Four of these in each robot, 1,200 a year, turn the ankle drives' torque into the pull of a rod.

Taking the drive's output face and axis as datum, the crank bolts to six M4 threads on a 27 circle. One thread lies in line with the arm, and a 4 mm dowel sits square to it on the same circle. A 16 mm hub stands 2 mm proud. The rod's ball must run 48 mm from the axis and 13 mm off the face. Its M8 stud has a shoulder 7 mm from the ball's centre and 6 mm of thread.

With the robot's weight on a front corner of one foot and the ankle bent far, the rod pushes and pulls with up to 1.9 kN. The crank swings 63 degrees one way and 78 the other, so this force can come at almost any angle to the arm. One shape should serve left and right, upper and lower.

Ball and stud set the thickness: 13 − 7 = 6 mm. The worst load is the rod pulling along the arm, because the ball stands 10 mm off the plate's middle and bends it the thin way: 1,900 N × 10 mm = 19 N m. If the two walls beside the stud's hole took all of it, bending and pull together would reach about 410 MPa. That calls for 7075-T6, which yields near 500.

The outline is a 40 mm round that tapers to a 16 mm eye. The hub leaves 2 mm of metal outside the sunk screw heads, and the eye about 4 mm beside the M8 thread.

The plate is milled from the drive's side and turned over for the countersinks. Dowel holes on both sides of the arm make it symmetric, so one part fits all four places.

The part in build123d (millimetres):

```python
"""Ankle crank."""

import math
from dataclasses import dataclass, replace
from functools import cache
from build123d import *

CLEAR = {2: 2.4, 2.5: 2.9, 3: 3.4, 4: 4.5, 5: 5.5, 6: 6.6, 8: 9}  # ISO 273, medium
WAYS = {"+x": (1, 0, 0), "-x": (-1, 0, 0), "+y": (0, 1, 0), "-y": (0, -1, 0), "+z": (0, 0, 1), "-z": (0, 0, -1)}
LEAD_IN = 0.4
CUT = Mode.SUBTRACT


def polar(r, angle):
    return r * math.cos(math.radians(angle)), r * math.sin(math.radians(angle))


def belt(wheels):
    """The outline of a belt laid anticlockwise round wheels (u, v, radius); a negative radius is a hollow."""
    runs = []
    for (u0, v0, r0), (u1, v1, r1) in zip(wheels, wheels[1:] + wheels[:1]):
        angle = math.atan2(v1 - v0, u1 - u0) - math.acos((r0 - r1) / math.hypot(u1 - u0, v1 - v0))
        out = Vector(math.cos(angle), math.sin(angle))
        runs.append((Vector(u0, v0) + out * r0, Vector(u1, v1) + out * r1))
    with BuildSketch() as sketch:
        with BuildLine():
            for (a, b), (c, _) in zip(runs, runs[1:] + runs[:1]):
                Line(a, b)
                TangentArc(b, c, tangent=b - a)
        make_face()
    return sketch.sketch


def station(axis, at):
    """The sketch plane square to an axis; its coordinates are (y, z), (x, z) or (x, y)."""
    return {"x": Plane.YZ.offset(at), "y": Plane.XZ.offset(-at), "z": Plane.XY.offset(at)}[axis]


def pad(axis, start, stop, sketch, mode=Mode.ADD):
    """Extrudes a sketch along an axis from start to stop."""
    return extrude(station(axis, start) * sketch, amount=abs(stop - start), dir=WAYS["-+"[stop > start] + axis], mode=mode, clean=mode == Mode.ADD)


def circle_of(place, pcd, angles, z=0):
    return [place * Pos(*polar(pcd / 2, a), z) for a in angles]


def holes(places, d, depth):
    with Locations(*places):
        Cylinder(d / 2, depth, align=(Align.CENTER, Align.CENTER, Align.MAX), mode=CUT)


def tapped(places, size, depth):
    holes(places, size, depth)


def coned(places, d, depth, mouth):
    """Holes with a 90 degree mouth."""
    holes(places, d, depth)
    with Locations(*places):
        Cone(d / 2, mouth / 2, (mouth - d) / 2, align=(Align.CENTER, Align.CENTER, Align.MAX), mode=CUT)


def countersunk(places, size, depth):
    coned(places, CLEAR[size], depth, 2.24 * size)  # ISO 10642


def seat(place, d, depth):
    coned([place], d, depth, d + 2 * LEAD_IN)


FLIP = Rot(0, 180, 0)
SIX = range(0, 360, 60)
DIAGONALS = range(45, 360, 90)
DOWELS = (90, 270)


@dataclass(frozen=True)
class Drive:
    name: str
    d: float  # housing
    length: float  # over the cap
    ribs: tuple  # cooling grooves: count, width
    pilot: float
    mount: tuple  # thread, bolt circle, screw length, angles
    proud: float  # output face ahead of the housing
    flange: float
    hub: float
    output: tuple  # thread, bolt circle
    dowel: int
    cross: tuple  # crossed-roller bearing: bore, outside, width, static rating in kN
    shoulder: float  # bore of the faces that clamp its outer ring
    seal: tuple  # bore, outside, width
    case: tuple  # reducer: depth of its front, then each step's diameter and the depth of its end
    carrier: tuple  # its output: diameter, depths of its front and back
    wheel: tuple  # its input: diameter, depth of its back
    motor: tuple  # stator outside, bore, stack, end windings
    board: float
    cap_screws: tuple  # thread, angles
    cable: float  # the thickest round that turns into the bore
    grams: tuple  # bearing, reducer, stator, rotor
    torque: str
    web: tuple = ()  # the reducer's screws into the web: thread, bolt circle, length, depth at which their heads bear
    lip: float = 0
    cup: float = 0  # diameter of the flexspline, in a long-cup strain wave set
    front_of: "Drive" = None  # the size whose output bearing, shims and seal it shares
    rear_of: "Drive" = None  # the size whose motor, rotor shaft, end shield and cap it shares

    stretch = property(lambda s: LONG_CUP * bool(s.cup))
    cross_front = property(lambda s: s.lip or -SPIGOT)
    cross_back = property(lambda s: s.cross_front + s.cross[2])
    seal_front = property(lambda s: s.cross_back + 0.5 if s.web else -SPIGOT)
    case_back = property(lambda s: s.case[1][1])
    case_end = property(lambda s: s.case[-1][1])
    web_head = property(lambda s: s.web[3])
    carrier_thread = property(lambda s: min(s.carrier[2] - s.carrier[1], 12))
    input_front = property(lambda s: s.carrier[2] + s.stretch + 0.5)
    collar = property(lambda s: s.case_end if s.web else s.wheel[1])  # the rotor shaft's shoulder, on the front bearing or the reducer's input
    stack_front = property(lambda s: s.case_back + 0.5 + s.motor[3])
    stack_back = property(lambda s: s.stack_front + s.motor[2])
    shield_back = property(lambda s: s.length - 13)
    shield_front = property(lambda s: s.shield_back - 4)
    body = property(lambda s: s.shield_back - 1.5)
    rear_bearing = property(lambda s: s.shield_back - 1 - WAVE_GAP - ROTOR_BEARING[3])
    ring_back = property(lambda s: s.shield_back + 3.5)
    board_front = property(lambda s: s.shield_back + 5)
    board_back = property(lambda s: s.board_front + BOARD_T)
    cap_circle = property(lambda s: (s.d + s.motor[0]) / 2)
    board_circle = property(lambda s: s.board - 5)
    core_socket = property(lambda s: 14 if s.board < 60 else 18.5)  # leaves the length of a plug and the lead's bend
    lead_hole = property(lambda s: 5.5 if s.board < 60 else 7)
    relief = property(lambda s: 18 if s.board < 60 else 26)  # width of the gaps in the board's ledge
    lead_circle = property(lambda s: min(s.board - 10.5 - s.lead_hole, s.motor[1] + 4))
    bridges = property(lambda s: 19 if s.board < 60 else 31)  # radius of the board's motor terminals
    dowel_length = property(lambda s: DOWEL_PROUD + s.proud + s.carrier[1] + DOWEL_SUNK)
    lead_drill = property(lambda s: 1.6 if s.board < 60 else 2.8)
    poles = property(lambda s: RING_POLES if s.web else 2 * RING_POLES)
    board_size = property(lambda s: "Small" if s.board < 60 else "Large")


BEARINGS = {"6704": (20, 23.4, 27, 4), "3202": (15, 21.4, 35, 15.9)}  # bore, inner ring, outside, width
ROTOR_BEARING = BEARINGS["6704"]
RING_POLES = 16
WAVE_GAP = 1
BOARD_T = 1.6
SPIGOT = 2
DOWEL_PROUD = 5
DOWEL_SUNK = 6
ARM_CORE = 2.4
LONG_CUP = 14
PRESS = 0.01
SMALL = Drive("Small", d=72, length=72, ribs=(4, 3), pilot=60, mount=(3, 66, 12, SIX), proud=6, flange=41, hub=16, output=(4, 27), dowel=4,
              cross=(35, 60, 10, 9.1), shoulder=50, seal=(40, 47, 4), web=(3, 54, 12, 33), case=(27.5, (60, 37), (32, 40)), carrier=(40, 5, 14), cup=44, wheel=(42.8, 34.5),
              motor=(62, 38, 11, 3), board=56, cap_screws=(2.5, DIAGONALS), cable=ARM_CORE, grams=(130, 230, 135, 55), torque="0.47 Nm rated 1.4 Nm peak")
ANKLE = replace(SMALL, name="Ankle", d=82, length=58, web=(3, 62, 10, 21), case=(15.5, (70, 26), (32, 29.5)), carrier=(40, 5, 16), cup=0, wheel=(49, 23.5),
                motor=(72, 42, 8, 3), grams=(130, 270, 150, 55), torque="0.45 Nm rated 1.3 Nm peak", front_of=SMALL)


def output_seat(s, place, t, sunk=True, cable=True):
    """Pilot bore, dowel holes and screw holes in a wall t thick that lies against the output. The one dowel takes either hole, so that a link serves both sides."""
    seat(place * FLIP, s.hub, t if cable else SPIGOT + 1)
    holes(circle_of(place * FLIP, s.output[1], DOWELS), s.dowel + 2 * PRESS, t)
    screws = circle_of(place, s.output[1], SIX, t)
    countersunk(screws, s.output[0], t) if sunk else holes(screws, CLEAR[s.output[0]], t)


ANKLE_CRANK, ANKLE_CRANK_T = 48, 6
STUD = 8


@cache
def make_ankle_crank():
    with BuildPart() as crank:
        pad("z", 0, ANKLE_CRANK_T, belt([(0, 0, 20), (ANKLE_CRANK, 0, STUD)]))
        output_seat(ANKLE, Pos(), ANKLE_CRANK_T)
        tapped([Pos(ANKLE_CRANK, 0, ANKLE_CRANK_T)], STUD, ANKLE_CRANK_T)
    return crank.part


result = make_ankle_crank()
```
